This flat part joins four motors to the centre of a small quadcopter. From its centre, each motor axis is 100 mm out on a 45° diagonal. The motor's foot needs a flat seat of 10.1 mm radius and four M2 screw holes on a 15 mm circle, along and across the diagonal (only the two across take screws), with free space under the 2 mm shaft. A controller 13 mm wide lies on each diagonal from 37 to 62 mm out.

At the centre, M3 screws sit on a 45 mm square. A 16 x 1 mm strap passes on both sides (±x) of a 30 mm wide battery below. Cable ties 2.5 mm wide straddle a 10.2 mm socket at (0, 22) and a 15 mm bundle at (2.5, 13.5). Each motor lifts with up to 1.6 N, and all four must rise alike. Owners in dry climates should be able to cut a spare; we need 100 a year.

Birch plywood is light and can be cut at home, and a laser makes the whole outline and every hole in one pass. One sheet would be stiffer along its grain, so the 2 mm stock is two 1 mm three-ply sheets bonded crosswise, with equal plies along both diagonals.

The tips have a 10.5 mm radius, just covering the feet. Each flank is one 120 mm arc, tangent to the tip. The arm is narrowest, 15 mm, at 72 mm out and widens inward as the bending grows. Stress peaks near 50 mm out: 1.6 x 50 / (19 x 2² / 6) = 6 MPa. Under the controller the arm is at least 15.8 mm wide. An 8 mm radius where neighbouring arms meet leaves no sharp corner to start a crack.

Each tip has four 2.2 mm holes and a 4 mm relief under the shaft. Strap slots are 19 x 2 mm, 15.5 mm either side of centre. Tie slots are 4.5 x 2 mm.

The model, in CadQuery:

```python
"""Frame."""

import math
import cadquery as cq

ARM_REACH = 100                      # centre to motor axis
ARM_ANGLES = (135, 45, 315, 225)     # far left, far right, near right, near left
PLY = 2
ARM_WIDTH = 15
TIP_R = 10.5
FLANK_R = 120
WAIST_R = 8
SHAFT_RELIEF_D = 4                   # under each motor
POST_PITCH = 45
M3_CLEAR = 3.2
M2_CLEAR = 2.2
SLOT_W, SLOT_L = 2, 19               # for the strap
PACK_W = 30
STRAP_T = 1
SLOT_X = (PACK_W + STRAP_T) / 2
XT_W = 10.2
XT_H = 5.2
XT_PITCH = 5
SPLICE_D = 5
HARNESS_Y = 13.5
FUSE_X = -XT_PITCH / 2               # behind the plus pin; the minus splice and the plus splice lie beside it
SPLICE_XS = (FUSE_X + 2 * SPLICE_D, FUSE_X + SPLICE_D)   # plus, minus
TIE_W = 2.5
SOCKET_TIE_AT, SOCKET_TIE_GRIP = (0, 22), (XT_W, XT_H)
HARNESS_TIE_AT, HARNESS_TIE_GRIP = (SPLICE_XS[1], HARNESS_Y), (3 * SPLICE_D, SPLICE_D)
FOOT_PCD = 15
POSTS = [(x * POST_PITCH / 2, y * POST_PITCH / 2) for x, y in ((-1, 1), (1, 1), (1, -1), (-1, -1))]


def centre_holes():
    """The M3 screw holes and the slots for strap and cable ties."""
    holes = (
        cq.Workplane("XY")
        .pushPoints(POSTS)
        .circle(M3_CLEAR / 2)
        .pushPoints([(-SLOT_X, 0), (SLOT_X, 0)])
        .slot2D(SLOT_L, SLOT_W, 90)
    )
    for (x, y), (width, _) in ((SOCKET_TIE_AT, SOCKET_TIE_GRIP), (HARNESS_TIE_AT, HARNESS_TIE_GRIP)):
        dx = (width + SLOT_W) / 2
        holes = holes.pushPoints([(x - dx, y), (x + dx, y)]).slot2D(TIE_W + SLOT_W, SLOT_W, 90)
    return holes.extrude(PLY)


# Each flank is one arc, tangent to the tip; it meets the next arm's flank at the waist.
across = FLANK_R + ARM_WIDTH / 2
along = ARM_REACH - math.sqrt((FLANK_R + TIP_R) ** 2 - across ** 2)
waist = (along + across - math.sqrt(2 * FLANK_R ** 2 - (across - along) ** 2)) / 2
share = TIP_R / (FLANK_R + TIP_R)
tip_x, tip_y = ARM_REACH + (along - ARM_REACH) * share, across * share
arm = (
    cq.Workplane("XY")
    .moveTo(waist, waist)
    .lineTo(0, 0)
    .lineTo(waist, -waist)
    .threePointArc((along, -ARM_WIDTH / 2), (tip_x, -tip_y))
    .threePointArc((ARM_REACH + TIP_R, 0), (tip_x, tip_y))
    .threePointArc((along, ARM_WIDTH / 2), (waist, waist))
    .close()
    .pushPoints([(ARM_REACH, 0)])
    .circle(SHAFT_RELIEF_D / 2)
    .pushPoints([
        (ARM_REACH + FOOT_PCD / 2, 0),
        (ARM_REACH, FOOT_PCD / 2),
        (ARM_REACH - FOOT_PCD / 2, 0),
        (ARM_REACH, -FOOT_PCD / 2),
    ])
    .circle(M2_CLEAR / 2)
    .extrude(PLY)
)

frame = arm.rotate((0, 0, 0), (0, 0, 1), ARM_ANGLES[0])
for angle in ARM_ANGLES[1:]:
    frame = frame.union(arm.rotate((0, 0, 0), (0, 0, 1), angle))
frame = (
    frame.edges("|Z")
    .filter(lambda e: math.hypot(e.Center().x, e.Center().y) < ARM_REACH / 2)
    .fillet(WAIST_R)
    .cut(centre_holes())
)

result = frame
```
